- The wrist joint of a panel-handling robot: it carries the fork and is turned by a belt inside the link.
- Datum: the lower bearing's lower face, z = 0.
- Bearings: a back-to-back angular contact pair, each 25 × 37 × 7 mm, at z = 0 to 7 and 14 to 21, on a fixed post. A clamp cap 28.5 mm across sits on the upper inner ring, up to z = 24.
- Belt: T5, 9 mm wide, mid-plane z = 5, from a 23-tooth pulley at twice this part's speed.
- Fork: its underside at z = 23.5 has a recess 64 mm across and 1.5 deep; four M5 screws on a 50.8 mm circle at 45°, a 4 mm dowel on that circle at 0°. A belt groove must line up with the dowel.
- Room: link cavity of 40 mm radius; from z = 14.5 to 16.5 a cover with a 66 mm hole.
- Loads: 12 N m tilting, 4 N m about the axis.
- 150 a year, clean room.

Belt, bearings and fork all meet within 25 mm of height, so the hub is one piece of 6061, turned from thick tube and hobbed.

Half the speed of 23 teeth asks for 46, which is 72.4 mm over the tips. With the belt on, nearly 3 mm remains to the cavity's wall. The teeth fill z = 0 to 11. One groove is hobbed in time with the dowel's hole, because the belt sets the fork's angle through both.

Each bearing presses into an end against a 7 mm land bored 33 mm, which keeps the outer rings apart. Back to back, with a contact angle of 15°, the least that is usual, they bear as if 14 + 31 × tan 15° = 22.3 mm apart, so the tilting load puts about 12 / 0.0223 = 540 N on each. Above the upper bearing the bore stays open to z = 25, so the cap sits inside.

The neck is 64 mm, 1 mm clear of the cover, and its top centres the fork. The M5 threads on 50.8 mm have about 4 mm of metal on either side.

CAD program (build123d, mm):

```python
"""Wrist hub."""

import math
from typing import NamedTuple
from build123d import *

RING_PRESS, DOWEL_PRESS = 0.01, 0.02  # bearing rings sit in K7 and on k5, and against a shoulder


class Bearing(NamedTuple):
    bore: float
    outside: float
    width: float

    @property
    def journal(self):
        return self.bore + RING_PRESS

    @property
    def seat(self):
        return self.outside - RING_PRESS

    @property
    def slip(self):
        return self.bore - RING_PRESS


B6805 = Bearing(25, 37, 7)
LEAD_IN = 0.5


class Toothing(NamedTuple):
    name: str
    pitch: float
    cord: float  # pitch diameter less outside diameter
    tooth: tuple  # of the belt: width at its root and at its tip, height
    play: float  # of that tooth in its groove
    back: float  # thickness of the belt behind its teeth
    module: float = 0  # of the hob
    flank: float = 20  # its pressure angle


T5 = Toothing("T5", 5, 0.85, (2.65, 1.8, 1.2), 0.02, 1, 1.5, 14.5)
WRIST_TEETH = (T5, 46)
WRIST_BEARING_Z = (761.5, 775.5)
NECK_D, NECK_RECESS, WRIST_PCD = 64, 1.5, 50.8
FORK_Z = 785
PITCH = {3: 0.5, 4: 0.7, 5: 0.8, 6: 1.0}
DRILL_POINT = 118


def polar(r, angle, centre=(0, 0)):
    return centre[0] + r * math.cos(math.radians(angle)), centre[1] + r * math.sin(math.radians(angle))


def ring(d, count, start=0, centre=(0, 0)):
    return [polar(d / 2, start + 360 * k / count, centre) for k in range(count)]


def on_top(z, points):
    return [Pos(x, y, z) for x, y in points]


def chamfered(profile):
    """Corners (diameter, z[, chamfer]) of a turned section, as points (radius, z)."""
    corners, points = [Vector(p[0] / 2, p[1]) for p in profile], []
    for k, (p, here) in enumerate(zip(profile, corners)):
        sides = (corners[k - 1], corners[(k + 1) % len(corners)])
        points += [here + (side - here).normalized() * p[2] for side in sides] if len(p) > 2 else [here]
    return [(p.X, p.Y) for p in points]


def turned(profile):
    """The solid of a turned section, about z."""
    return Solid.revolve(Face(Wire.make_polygon([(r, 0, z) for r, z in chamfered(profile)])), 360, Axis.Z)


class Holes(NamedTuple):
    """Like holes. Each place is a mouth, its z pointing out of the work."""

    kind: str  # tapped, drilled, reamed, counterbored, countersunk or bored
    d: float
    depth: float
    places: list
    through: bool = True
    head: float = 0  # diameter of the counterbore or countersink
    sink: float = 0  # depth of the counterbore

    @property
    def drill(self):
        return {"tapped": round(self.d - PITCH.get(self.d, 0), 2), "reamed": round(self.d - 0.2, 1)}.get(self.kind, self.d)

    @property
    def drill_depth(self):
        return self.depth + (0 if self.through else {"tapped": 2.5 * PITCH.get(self.d, 0), "reamed": 1}.get(self.kind, 0))

    def tool(self):
        over = 0.5  # the tool starts above the mouth
        side = [(self.d, over)]
        if self.kind == "counterbored":
            side = [(self.head, over), (self.head, -self.sink), (self.d, -self.sink)]
        elif self.head:
            side = [(self.head + 2 * over, over), (self.d, (self.d - self.head) / 2)]
        side.append((self.d, -self.depth))
        if self.drill_depth > self.depth:
            side += [(self.drill, -self.depth), (self.drill, -self.drill_depth)]
        point = 0 if self.through else self.drill / 2 / math.tan(math.radians(DRILL_POINT / 2))
        return turned([(0, over), *side, (0, -self.drill_depth - point)])

    def seats(self, frame=Pos()):
        """Where the screws' heads bear."""
        return [frame * place * Pos(0, 0, -self.sink) for place in self.places]


def tapped(d, depth, places, through=False):
    return Holes("tapped", d, depth, places, through)


def reamed(d, depth, places, through=False):
    return Holes("reamed", d, depth, places, through)


def dowel_seat(d, depth, places, through=False):
    return reamed(d - DOWEL_PRESS, depth, places, through)


def cut_holes(table):
    for holes in table.values():
        with Locations(*holes.places):
            add(holes.tool(), mode=Mode.SUBTRACT)


def slab(sketch, z0, z1, mode=Mode.ADD):
    extrude(Pos(0, 0, z0) * sketch, amount=z1 - z0, dir=(0, 0, 1), mode=mode)


def pitch_d(pulley):
    return pulley[0].pitch * pulley[1] / math.pi


def tip_d(pulley):
    return round(pitch_d(pulley) - pulley[0].cord, 2)


def involute(angle):
    return math.tan(angle) - angle


def half_gap(pulley, shift, radius):
    """Half the angle, in radians, that a hobbed groove spans at a radius."""
    (toothing, teeth), angle = pulley, math.radians(pulley[0].flank)
    local = math.acos(min(1, toothing.module * teeth / 2 * math.cos(angle) / radius))
    return (math.pi / 2 - 2 * shift * math.tan(angle)) / teeth + involute(local) - involute(angle)


def hob_shift(pulley):
    """The profile shift at which the hob's groove just takes the belt's tooth."""
    (toothing, teeth), top = pulley, tip_d(pulley) / 2
    root, tip, high = toothing.tooth
    spare = min(half_gap(pulley, 0, r) - (width + toothing.play) / 2 / r for width, r in ((root, top), (tip, top - high)))
    return round(spare * teeth / 2 / math.tan(math.radians(toothing.flank)), 3)


def grooves(pulley):
    """The ring that the hob takes off a pulley."""
    # The belt's teeth seat in the grooves by their tips; the flanks are involute
    (toothing, teeth), shift = pulley, hob_shift(pulley)
    top, root = tip_d(pulley) / 2 + 0.1, toothing.module * (teeth / 2 + shift - 1.25)
    flanks = [[polar(r, 360 * k / teeth + side * math.degrees(half_gap(pulley, shift, r))) for r in (top, (top + root) / 2, root)][::-side] for k in range(teeth) for side in (-1, 1)]
    edges = [edge for points, onward in zip(flanks, flanks[1:] + flanks[:1]) for edge in (Edge.make_three_point_arc(*points), Edge.make_line(points[-1], onward[0]))]
    return Face(Wire.make_circle(top + 1), [Wire(edges)])


HUB_DOWEL_R = WRIST_PCD / 2


def hub_profile(pulley, low, high, tooth_z, height, waist):
    """A toothed hub with a bearing seat in each end and a neck on top; its origin is its lower face."""
    d, top_seat = tip_d(pulley), high[0]
    start = [(NECK_D, 0, LEAD_IN), (NECK_D, tooth_z[0]), (d, tooth_z[0])] if tooth_z[0] else [(d, 0)]
    return [(low.seat, 0, LEAD_IN), *start, (d, tooth_z[1]), (NECK_D, tooth_z[1]), (NECK_D, height, LEAD_IN), (high[1], height, LEAD_IN), (high[1], top_seat), (waist[1], top_seat),
            *([(waist[1], top_seat - 1), (waist[0], top_seat - 1)] if waist[0] != waist[1] else []), (waist[0], low.width), (low.seat, low.width)]


WRIST_HUB_H = FORK_Z + NECK_RECESS - WRIST_BEARING_Z[0]
WRIST_HUB_TEETH = (0, 11)
WRIST_HUB_PROFILE = hub_profile(WRIST_TEETH, B6805, (WRIST_BEARING_Z[1] - WRIST_BEARING_Z[0], B6805.seat), WRIST_HUB_TEETH, WRIST_HUB_H, (33, 33))
WRIST_HUB_HOLES = {"crossbar": tapped(5, 11, on_top(WRIST_HUB_H, ring(WRIST_PCD, 4, 45))), "dowel": dowel_seat(4, 6.5, on_top(WRIST_HUB_H, [(HUB_DOWEL_R, 0)]))}

with BuildPart() as hub:
    add(turned(WRIST_HUB_PROFILE))
    slab(grooves(WRIST_TEETH), *WRIST_HUB_TEETH, Mode.SUBTRACT)
    cut_holes(WRIST_HUB_HOLES)

result = hub.part
```
